Each drive wheel of a mobile robot slides up and down on two vertical shafts. This part holds the shafts' tops and takes the thrust of the suspension springs. Datum: midway between the shafts, on top of the chassis plate; y runs through both shafts, z up, in mm.

- Shafts: 11.98 in diameter at y = ±42, ending at z = 104. Their feet are already located below. One may push sideways with 130 N.
- An M6 set screw at the centre presses the spring plate down; it must be adjustable and lockable from above. Thrust: 690 N upward at most.
- The spring plate, 114 long in y and 30 wide, has its top at z = 90. The sliding block below it is 116 long.
- The chassis plate is open to y = ±61 and has M5 threads at (±14, ±79).
- The tyre's side is at x = 33.5; the deck's underside is at z = 109.5.
- 400 a year.

The thrust comes at mid-span and the fixings lie on both sides of an opening, so a hat section suits: laser-cut steel with four bends, powder coated.

Its legs stand 62 from the centre inside, which leaves 4 to the sliding block and puts them on solid plate. The top's underside is 7 above the spring plate.

I take the top as a simple beam between the legs: 690 × 129 / 4 = 22 N m. With a width of 50, less the 8.7 hole for a clinched M6 nut, 4.76 mm sheet sees 142 MPa of 235. The nut goes in from below, so the thrust seats it.

The shafts' feet already set their places. So the two 12 mm seats are reamed in one jig after bending and coating, as powder in them would keep the shafts out, and the foot holes are 6 for M5 screws: the shafts place the bracket, and it is tightened once the block slides freely.

The model, in FreeCAD:

```python
"""Suspension bracket. Holds the shafts' tops. It is screwed down once the block slides freely from stop to stop."""

import FreeCAD as App
import Part
from FreeCAD import Vector

CHASSIS_T = 4.76  # the plate that bears the payload
CLINCH_NUT = {4: (5.4, 7.9, 2), 6: (8.7, 11, 4)}  # shank, body and its height
BOTH = (1, -1)


def quad(x, y):
    return [(x, y), (-x, y), (-x, -y), (x, -y)]


CHASSIS_Z = 115.2
CHASSIS_TOP = CHASSIS_Z + CHASSIS_T
DRIVE_SHAFT_Y = 42
SHAFT_SEAT = 12
BRACKET_W, BRACKET_IN, BRACKET_OUT, BRACKET_TOP = 50, 62, 88.5, 222
BRACKET_T = 4.76
BRACKET_HOLE = 6  # with play, as the shafts place the bracket
BRACKET_SCREWS = quad(14, 79)


def holes(points, d):
    """Plain holes right through, along z."""
    return [Part.makeCylinder(d / 2, BRACKET_TOP, Vector(x, y, -1)) for x, y in points]


def bend(shape, corners, r):
    """Rounds the edges along x that pass through the corners (y, z), on both sides."""
    edges = []
    for e in shape.Edges:
        c = e.CenterOfMass
        middle = Vector(c.x, abs(c.y), c.z)
        if any(middle.distanceToPoint(Vector(0, y, z)) < 1e-3 for y, z in corners):
            edges.append(e)
    return shape.makeFillet(r, edges)


def hat(inner, outer, height, t, width):
    """A hat section that stands on its two feet: half widths inside and over the feet, and its height over all."""
    half = [
        (inner, height - t), (inner, 0), (outer, 0),
        (outer, t), (inner + t, t), (inner + t, height),
    ]
    corners = half + [(-y, z) for y, z in half[::-1]]
    points = [Vector(-width / 2, y, z) for y, z in corners]
    section = Part.Face(Part.makePolygon(points + points[:1]))
    sheet = section.extrude(Vector(width, 0, 0))
    sheet = bend(sheet, [(inner + t, t), (inner, height - t)], t)
    return bend(sheet, [(inner, 0), (inner + t, height)], 2 * t)


bracket = hat(BRACKET_IN, BRACKET_OUT, BRACKET_TOP - CHASSIS_TOP, BRACKET_T, BRACKET_W)
bracket = bracket.cut(
    holes(BRACKET_SCREWS, BRACKET_HOLE)
    + holes([(0, s * DRIVE_SHAFT_Y) for s in BOTH], SHAFT_SEAT)
    + holes([(0, 0)], CLINCH_NUT[6][0])
)

result = bracket
Part.show(result)
```
